The lower half of a toy tank's camera head holds the camera and hangs on a lifting arm and a levelling link.

Datum: lens axis at the front of the head; y rearward, z up.

- The lid meets it at z = 0.7. Lid bosses end at z = -1.0, at (x, y) = (±7.8, 14.2) and (0, 47).
- Camera: 8 × 8 × 4 mm with a 6.1 mm barrel, on the axis. Lamps of 3 mm at x = ±8.3, z = -0.3.
- Camera board: 18 × 25 × 1 mm, centred at y = 31, underside at z = -2.
- The arm's 2 mm pin turns here at y = 10.5, z = -11.5. The arm's cheeks are 7.65 mm apart.
- The link's 2 mm pin is fixed here at y = 17.5, z = -7.7. It enters from the left, and its point has a 0.3 mm chamfer. The link is 4.2 mm wide, and its eye has a radius of 2.3 mm.
- Four 0.6 mm wires come up between the cheeks, and must not tug at the board.
- Worst load: 146 N at the link's pin against 128 N at the arm's.
- 100,000 yearly.

The link and the arm's cheeks leave about 1.7 mm a side, and both pins must be held there. I put two lugs in that space, 1.55 mm thick at the root and about 1.5 mm at the link's pin. A lead-in on the left and the pin's chamfer on the right leave 2.45 mm of grip in all, so the worst bearing stress is 146 / (2 × 2.45) = 30 MPa, which ABS carries. The link's holes are 1.98 mm to grip the pin; the arm's are 2.12 mm to turn.

The shell is a 1.2 mm ABS moulding. A slide draws the 2.1 mm face plate with its bezels and bores, and another the pin holes. Ribs leave the camera 0.08 mm on each side at their top and, with their draft, 0.03 mm at its underside, so that the picture stays square.

The wires enter through a hatch between the lugs, which also clears the link's eye where it reaches 1 mm into the belly. A notch 2.3 mm wide then takes their 2.4 mm, but this pinch alone can't be trusted: at ±0.05 mm a wire, the four may measure only 2.2 mm and slip. So a drop of hot-melt glue fixes them in the notch before the lid goes on, and a tug ends there and not at the solder. The notch is 2 mm deep, which leaves 1.4 mm over the wires for the glue. A thin glue could run down through the hatch and jam the link; hot melt stays where it is put. Two ribs carry the board, and three screw wells take the lid.

CAD program (build123d, mm):

```python
"""Head bottom."""

import functools
import math
from build123d import *

THIN_WALL = 1.2
DRAFT = 1.0
FINE_DRAFT = 0.6
ROOT_CORNER_R = 0.35
LEAD_IN = 0.3  # at the mouth of each bore and the point of each pin
SCREW_HOLE_D = 2.3
SCREW_WELL_D = 4.6
AXLE_PRESS_BORE = 1.98
HEAD_SEAM = 0.7
HEAD_BELLY = [(11.5, 3.3, HEAD_SEAM), (18, 10.5, HEAD_SEAM), (18.5, 43, HEAD_SEAM), (12.3, 54.5, HEAD_SEAM), (11.4, 3.35, -2), (7.5, 3.45, -6.2), (10.5, 12, -6.4), (11, 44, -6.4)]
HEAD_KEEL = [(19.3, 13, HEAD_SEAM), (19.3, 43.2, HEAD_SEAM), (19.27, 15, -0.1), (19.27, 43, -0.1), (12.6, 55, HEAD_SEAM), (13, 36, -6.6), (13.4, 44.3, -6.6), (17, 26, -2.8)]
HEAD_FACE = [(7.5, -6.3), (11.8, -1.6), (11.9, HEAD_SEAM), (11.8, 2.2), (5, 4.8)]
HEAD_STRAP = [(7.4, 42.5), (19.6, 43.2), (19.1, 44.2), (7.4, 43.5)]
FACE_T, EYE_Z = 2.1, -0.3
FACE_Y, EYE_X, BEZEL_D, EYE_BEZEL_D, LENS_BORE = 2.6, 8.3, 8.6, 5.6, 6.2
HEAD_SCREWS, HEAD_BOSS_Z = [(-7.8, 14.2), (7.8, 14.2), (0, 47)], -1.0
HEAD_SCREW_Z = HEAD_BOSS_Z - THIN_WALL
CAMERA_BODY = (8, 4)
CAMERA_BOARD_AT = (0, 31, -2)
HEAD_HATCH, HEAD_CLIP = (10.5, 22.5), (16.5, -1.3)  # the opening between the lugs, and the notch in which the lead is fixed with hot-melt glue
ARM_BORE = 2.12
LEAD_D, LEAD_WIRES = 0.6, 4  # 32 AWG, side by side
HEAD_ARM_PIN, HEAD_LINK_PIN = (10.5, -11.5), (17.5, -7.7)  # on the head
LUG_X = (2.3, 3.85)  # the arm's springy cheeks are pushed along their pin until they lie on the lugs and steady the head
EYE_R, HEAD_PIN_HEAD = 2.3, (2.8, 0.45)  # radius of the lugs' round ends; the head of the link's pin (across, high)


def step(start, length, angle):
    """The point that lies `length` from `start` in the direction `angle`."""
    return start[0] + length * math.cos(math.radians(angle)), start[1] + length * math.sin(math.radians(angle))


def bearing(start, end):
    return math.degrees(math.atan2(end[1] - start[1], end[0] - start[0]))


SIDE = Plane.YZ  # sketches in (y, z), extruded along +x
FRONT = Plane.XZ  # sketches in (x, z), extruded along -y
X, Y, Z = Vector(1, 0, 0), Vector(0, 1, 0), Vector(0, 0, 1)


def both(points):
    """The points of the left half and their twins on the right, in order round the outline."""
    return [*points, *[(-p[0], *p[1:]) for p in reversed(points) if p[0]]]


def rect(x0, x1, y0, y1):
    return [(x0, y0), (x1, y0), (x1, y1), (x0, y1)]


def around(at, w, h):
    return rect(at[0] - w / 2, at[0] + w / 2, at[1] - h / 2, at[1] + h / 2)


def solid_of(facets):
    solid = Solid(Shell([Face(Wire.make_polygon(corners)) for corners in facets]))
    return solid.fix() if solid.volume > 0 else Solid(solid.wrapped.Complemented())


def prism(outline, start, end, draft=0, inset=0, plane=Plane.XY):
    """A polygon drawn at height `start` and extruded to `end`. Its sides lean in by `draft` (one angle, or one for each side)."""
    points = [Vector(p) for p in outline]
    sides = list(zip(points, points[1:] + points[:1]))
    sense = math.copysign(1, sum(a.cross(b).Z for a, b in sides))
    normals = [Z.cross(b - a).normalized() * sense for a, b in sides]
    drafts = draft if isinstance(draft, list) else [draft] * len(sides)

    def ring(height):
        moves = [inset + abs(height - start) * math.tan(math.radians(d)) for d in drafts]
        corners = []
        for k, p in enumerate(points):
            m, n, u, v = normals[k - 1], normals[k], moves[k - 1], moves[k]
            shift = Vector(u * n.Y - v * m.Y, v * m.X - u * n.X) / m.cross(n).Z
            corners.append(plane.from_local_coords(p + shift + Z * height))
        return corners

    a, b = ring(start), ring(end)
    return solid_of([a, b, *[(a[k - 1], a[k], b[k], b[k - 1]) for k in range(len(a))]])


def post(at, way, d, length, draft=0):
    """A round boss or hole from `at` along `way`, which narrows by `draft`."""
    plane = Plane(origin=at, z_dir=way)
    if not draft:
        return Solid.make_cylinder(d / 2, length, plane)
    return Solid.make_cone(d / 2, d / 2 - length * math.tan(math.radians(draft)), length, plane)


def block(corners, wall=0):
    """The faceted solid over its corners; with `wall`, the room inside it, which stays open underneath."""
    with BuildPart() as hull:
        ConvexPolyhedron(corners)
    solid = hull.part.solid()
    for facet in solid.faces() if wall else []:
        if facet.normal_at().Z > -0.999:
            solid = solid.split(Plane(origin=facet.center() - facet.normal_at() * wall, z_dir=facet.normal_at()), keep=Keep.BOTTOM)
    return solid


def inside_corners(part, x=(-99, 99), y=(-99, 99), z=(-99, 99)):
    """The edges between these limits in which two faces meet in a hollow, at 40 degrees or more."""
    limits, sides = [(low - 0.01, high + 0.01) for low, high in (x, y, z)], {}
    for face in part.faces():
        for edge in face.edges():
            if all(low < v < high for k in (0, 0.3, 0.7, 1) for v, (low, high) in zip(edge.position_at(k), limits)):
                sides.setdefault(edge, []).append(face.normal_at(edge.position_at(0.5)))
    return [edge for edge, (n, *m) in sides.items() if m and n.get_angle(m[0]) > 40 and n.cross(m[0]).dot(edge.tangent_at(0.5)) < 0]


def bowl(corners, wall=0):
    """As block, but open on top."""
    return block([(x, y, -z) for x, y, z in corners], wall).mirror(Plane.XY)


def fused(shapes):
    first, *rest = shapes
    return Compound(first.solids()).fuse(*rest).clean() if rest else first


def pair(shape):
    return [shape, shape.mirror(Plane.YZ)]


def skin(body, outlines, depth, plane=Plane.XY, low=0):
    """The layer of `body` inside the outlines: `depth` above its face, or under it if negative."""
    lifted = body.translate(plane.z_dir * depth)
    patches = Compound([prism(o, low, 70, plane=plane) for o in outlines])
    return (patches & lifted) - body.translate(plane.z_dir * -0.4) if depth > 0 else (patches & body.translate(plane.z_dir * 0.5)) - lifted


def mouth(at, way, d, lead=LEAD_IN):
    """The lead-in of a hole of diameter d that begins at `at` and runs along `way`."""
    return post(at, way, d + 2 * lead, lead + 0.1, 45)


@functools.cache
def head_bottom_body(wall=0):
    return fused([bowl(both(corners), wall) for corners in (HEAD_BELLY, HEAD_KEEL)])


def lug_outline():
    """A lobe under the link's pin takes the link's pull when the head is lifted by its tail."""
    (ay, _), lobe = HEAD_ARM_PIN, step(HEAD_LINK_PIN, 1.8, -60)
    under = bearing(HEAD_ARM_PIN, lobe) - 90
    with BuildSketch() as lug:
        with BuildLine():
            a, b, c, d = step(HEAD_ARM_PIN, EYE_R, 184), step(HEAD_ARM_PIN, EYE_R, under), step(lobe, EYE_R, under), step(lobe, EYE_R, -4)
            Polyline(d, (lobe[0] + EYE_R + 0.3, -4.5), (ay - EYE_R - 0.5, -4.5), a)
            RadiusArc(a, b, -EYE_R)
            Line(b, c)
            RadiusArc(c, d, -EYE_R)
        make_face()
    return lug.sketch


def head_lug():
    """Its edges lead it into the arm's fork, and the link between it and its twin."""
    with BuildPart() as lug:
        extrude(SIDE.offset(LUG_X[0]) * lug_outline(), amount=LUG_X[1] - LUG_X[0], dir=X)
        chamfer([edge for face in lug.faces().filter_by(Axis.X) for edge in face.edges()], LEAD_IN)
    return lug.part & prism(rect(*LUG_X, 0, 30), -5.5, -15, FINE_DRAFT)


def head_pin_holes(end):
    """The holes in the lugs and their lead-ins; the head of the link's pin has a groove in the belly up to x = `end`."""
    return [across(HEAD_ARM_PIN, -LUG_X[1], end, ARM_BORE), across(HEAD_LINK_PIN, -LUG_X[1], end, AXLE_PRESS_BORE), across(HEAD_LINK_PIN, LUG_X[1] - 0.02, end, HEAD_PIN_HEAD[0] + 0.3, -FINE_DRAFT),
            mouth((LUG_X[1], *HEAD_ARM_PIN), -X, ARM_BORE), mouth((LUG_X[1], *HEAD_LINK_PIN), -X, AXLE_PRESS_BORE)]


def across(at, x0, x1, d, draft=0):
    """A boss or hole along x through the point (y, z), which narrows from x0 to x1."""
    return post((x0, *at), X * math.copysign(1, x1 - x0), d, abs(x1 - x0), draft)


with BuildPart() as bottom:
    add(head_bottom_body())
    # The lid's strap goes on down each flank
    add(pair(skin(head_bottom_body().mirror(Plane.XY), [rect(13.6, 18.4, HEAD_STRAP[1][1], HEAD_STRAP[2][1])], 0.6, low=-HEAD_SEAM).mirror(Plane.XY)))
    add(head_bottom_body(THIN_WALL), mode=Mode.SUBTRACT)
    # Face plate with the bezels of the lens and the two lamps
    add(prism(both(HEAD_FACE), -FACE_Y - FACE_T, -FACE_Y, plane=FRONT) & prism(rect(-13, 13, 0, FACE_Y + FACE_T), -6.5, 6, FINE_DRAFT))
    add([post((0, FACE_Y, 0), -Y, BEZEL_D, FACE_Y, 5), *pair(post((EYE_X, FACE_Y, EYE_Z), -Y, EYE_BEZEL_D, 1.5, 3))])
    add([post((0, 0, 0), Y, LENS_BORE, FACE_Y + FACE_T), *pair(post((EYE_X, 0, EYE_Z), Y, 3.1, FACE_Y + FACE_T)), *pair(post((EYE_X, 0, EYE_Z), Y, 3.7, 2))], mode=Mode.SUBTRACT)
    # Screw wells, rests for the camera board, ribs that keep the camera level, and lugs for the arm and the link
    inside = [post((*at, HEAD_BOSS_Z), -Z, SCREW_WELL_D + 2, 6, -DRAFT) for at in HEAD_SCREWS]
    inside += [prism(around((0, CAMERA_BOARD_AT[1] + y), 14, 1), CAMERA_BOARD_AT[2], -7, -DRAFT) for y in (-7, 9)]
    side, back, (clip_y, clip_z) = CAMERA_BODY[0] / 2, FACE_Y + FACE_T, HEAD_CLIP
    inside += pair(prism(rect(side + 0.08, side + 1.1, back - 0.5, back + 3), HEAD_SEAM, -7, -FINE_DRAFT))
    inside += [prism(rect(-side - 0.5, side + 0.5, back + 2, back + 2.9), -side - 0.02, -7, -FINE_DRAFT), prism(around((0, clip_y), 7.4, 1.1), HEAD_SEAM, -7, -FINE_DRAFT)]
    add(fused(inside) & head_bottom_body(0.4))
    for y in ((back - 0.2, back + 3.2), (clip_y - 1, 42)):
        fillet(inside_corners(bottom.part, x=(-7.3, 7.3), y=y, z=(-5.6, -4.5)), ROOT_CORNER_R)
    add([post((*at, HEAD_SCREW_Z), -Z, SCREW_WELL_D - 0.4, 6, -DRAFT) for at in HEAD_SCREWS] + [post((*at, 0), -Z, SCREW_HOLE_D, 4) for at in HEAD_SCREWS], mode=Mode.SUBTRACT)
    add(pair(head_lug()))
    fillet([edge for edge in inside_corners(bottom.part, x=(-LUG_X[1], LUG_X[1]), z=(-6.5, -6.2)) if edge.length > 2], ROOT_CORNER_R)
    add([prism(rect(-LUG_X[0], LUG_X[0], *HEAD_HATCH), -7, -4), prism(around((0, clip_y), LEAD_WIRES * LEAD_D - 0.1, 3), clip_z, 2, -3)], mode=Mode.SUBTRACT)
    add(head_pin_holes(14), mode=Mode.SUBTRACT)

result = bottom.part
```
